A servo motor's power lead enters under a cap on its side. Please design the seal; coolant splashes it, and the frame nears 100 °C. 20,000 a year.

Positions are across the cap's centreline, then rearwards from the motor's flange face.

- The cap is 36 mm wide, from 92.5 to 122.5 mm, and rests 1.2 mm above a flat seat that ends at 121.5 mm, on 5.6 mm stops at ±14.5, 105.5. Round each stop its rim is a solid lug, 10 mm wide, that runs out to the side.
- The 7 mm lead leaves forwards, 5.5 mm above the seat, through a 9.5 mm arched notch in the 2 mm front wall.
- A cable tie sits on it from 96.7 to 101.4 mm, taking pulls of 30 N. Its 5 mm high head, on the plus side, must not turn; a rib in the cap lies on top of it.
- Three 1.7 mm cores drop through a sharp-edged 12 × 6 mm slot at −5, 112.6.
- Earth lug on bare metal at 11.5, 114.3: 6.2 mm washer, 3.3 mm barrel running 9 mm to the minus side, slanted 20° rearwards.

Separate gasket, grommet and edge guard would leave joints between them for water to find, so I press all three as one piece in NBR.

The base is a 1.5 mm sheet, squeezed 20% when the cap meets its stops. It is cut away round the stops, the tie and the earth lug, which needs metal contact.

A bush 10 mm across and 4.5 mm long surrounds the lead. Its hole is 6.8 mm and the cap's notch 9.5 mm, so closing the cap presses it onto the sheath. Behind the cap's wall it widens to a 14 mm lip. A pull on the lead brings the tie against the bush, and the lip bears on the wall.

A small pad, 3 mm above the seat, supports the tie's head from below, so the lead can't twist that way. A sleeve 0.9 mm thick and 3.5 mm deep lines the slot and keeps its edge off the cores. A side pin in the mould forms the lead's hole.

The part in build123d (millimetres):

```python
"""Cap seal. The cap's gasket, the slot's liner and the lead's bush in one; the cap's notch squeezes the bush onto the lead.

x runs across the cap. y = 0 is the motor's flange face, and rearwards is negative. z points outward from the motor's axis; the seat lies at z = 39.8.
"""

import math
from build123d import *

FRAME = 80
PAD_DEEP = 0.2  # milled seat of the power cap
WINDOW, WINDOW_AT = (12, 6), (-5, -112.6)  # slot for the three phase cores, and its (x, y)
EARTH = (11.5, -114.3)  # (x, y) of the earth screw, on a bare spot under the cap
LUG_ANGLE = 200
LUG_BARREL = 3.3
LUG_END = 9
WASHER_OD = 6.2
GASKET_T = 1.5
STOP_PLAY = 0.2  # of the seals round the stops
PAD_X = FRAME / 2 - PAD_DEEP
CAP_FRONT, CAP_REAR = -92.5, -122.5
CAP_W = 36
CAP_WALL = 2
CAP_SCREW = (14.5, -105.5)
CAP_STOP_D = 5.6
POWER_X = 45.3
BUSH_D, BUSH_L, BUSH_LIP = 10, 4.5, 1.5
BUSH_FRONT = CAP_FRONT + 0.3
BUSH_REAR = BUSH_FRONT - BUSH_L
LINER_T, LINER_DEEP = 0.9, 3.5  # the seal lines the housing's slot
TIE_RIB = (5.2, 4.5, 1.4, 43)  # sizes of the cap's ribs; only the first is used here, as the x of the pad under the tie's head
POWER_D = 7
LEAD_GRIP = 0.2  # the bush is so much tighter than the lead
STRAP_W = 2.5
STRAP_HEAD = (3.6, 5, 4.7)


def lean(height, angle):
    return abs(height) * math.tan(math.radians(angle))


def corner(before, point, after):
    """Where the outline enters and leaves a corner (x, y) or (x, y, radius)."""
    here = Vector(point[:2])
    back, ahead = (Vector(before[:2]) - here).normalized(), (Vector(after[:2]) - here).normalized()
    reach = point[2] / math.tan(math.acos(back.dot(ahead)) / 2) if len(point) > 2 else 0
    return here + back * reach, here + ahead * reach


def outline(points):
    """A face through corners (x, y) or (x, y, radius)."""
    ends = [corner(points[k - 1], p, points[(k + 1) % len(points)]) for k, p in enumerate(points)]
    edges = []
    for (_, left), (enter, leave) in zip(ends[-1:] + ends, ends):
        edges.append(Edge.make_line(left, enter))
        if enter != leave:
            edges.append(Edge.make_tangent_arc(enter, enter - left, leave))
    face = Face(Wire(edges))
    return face if face.normal_at().Z > 0 else -face


CAP_L, CAP_MID = CAP_FRONT - CAP_REAR, (CAP_FRONT + CAP_REAR) / 2


def cap_pocket(width):
    with BuildSketch() as pocket:
        SlotCenterPoint((CAP_SCREW[0] + 6, CAP_SCREW[1]), CAP_SCREW, width)
    return pocket.sketch


def arch(width):
    """The bush's section, in (x, z): round over the lead, with sides that spread to the seat."""
    with BuildSketch() as section:
        with Locations((0, POWER_X)):
            Circle(width / 2)
        spread = width / 2 + lean(POWER_X - PAD_X, 2)
        add(outline([(-spread, PAD_X), (spread, PAD_X), (width / 2, POWER_X), (-width / 2, POWER_X)]))
        with Locations((0, PAD_X)):
            Rectangle(2 * width, width, align=(Align.CENTER, Align.MAX), mode=Mode.SUBTRACT)
    return section.sketch


lip = CAP_FRONT - CAP_WALL - 0.3
notch = cap_pocket(CAP_STOP_D + STOP_PLAY)
with BuildPart() as seal:
    with BuildSketch(Plane.XY.offset(PAD_X)):
        with Locations((0, CAP_MID + 0.4)):
            RectangleRounded(CAP_W - 0.4, CAP_L - 1.2, 3)
        with Locations((0, BUSH_REAR)):  # room for the cable tie
            RectangleRounded(POWER_D, STRAP_HEAD[2], 1, align=(Align.CENTER, Align.MAX), mode=Mode.SUBTRACT)
        with Locations(Location(EARTH, LUG_ANGLE)):  # and for the earth lug
            Circle(WASHER_OD / 2 + 0.3, mode=Mode.SUBTRACT)
            SlotCenterPoint((LUG_END / 2 + 1, 0), (LUG_END + 2, 0), LUG_BARREL + 0.7, mode=Mode.SUBTRACT)
        add([notch, notch.mirror(Plane.YZ)], mode=Mode.SUBTRACT)
    extrude(amount=GASKET_T)
    with BuildSketch(Plane.XY.offset(PAD_X)):
        with Locations(WINDOW_AT):
            SlotOverall(*WINDOW)
    extrude(amount=-LINER_DEEP)
    with BuildSketch(Plane.XY.offset(PAD_X)):
        with Locations(WINDOW_AT):
            SlotOverall(WINDOW[0] - 2 * LINER_T, WINDOW[1] - 2 * LINER_T)
    extrude(amount=LINER_DEEP, both=True, mode=Mode.SUBTRACT)
    with Locations((TIE_RIB[0], BUSH_REAR, PAD_X)):  # the tie's head lies between this pad and a rib of the cap, so the lead can't twist
        Box(STRAP_W, STRAP_HEAD[2], POWER_X - STRAP_HEAD[1] / 2 - PAD_X, align=(Align.CENTER, Align.MAX, Align.MIN))
    extrude(Plane.XZ.offset(-BUSH_FRONT) * arch(BUSH_D), amount=BUSH_L, dir=(0, -1, 0))
    with Locations((0, lip, PAD_X)):
        Box(BUSH_D + 2 * BUSH_LIP + 1, BUSH_LIP, POWER_X + 2 - PAD_X, align=(Align.CENTER, Align.MAX, Align.MIN))
    with Locations((0, CAP_FRONT, POWER_X)):
        Cylinder((POWER_D - LEAD_GRIP) / 2, 2 * BUSH_L, rotation=(90, 0, 0), mode=Mode.SUBTRACT)

result = seal.part
```
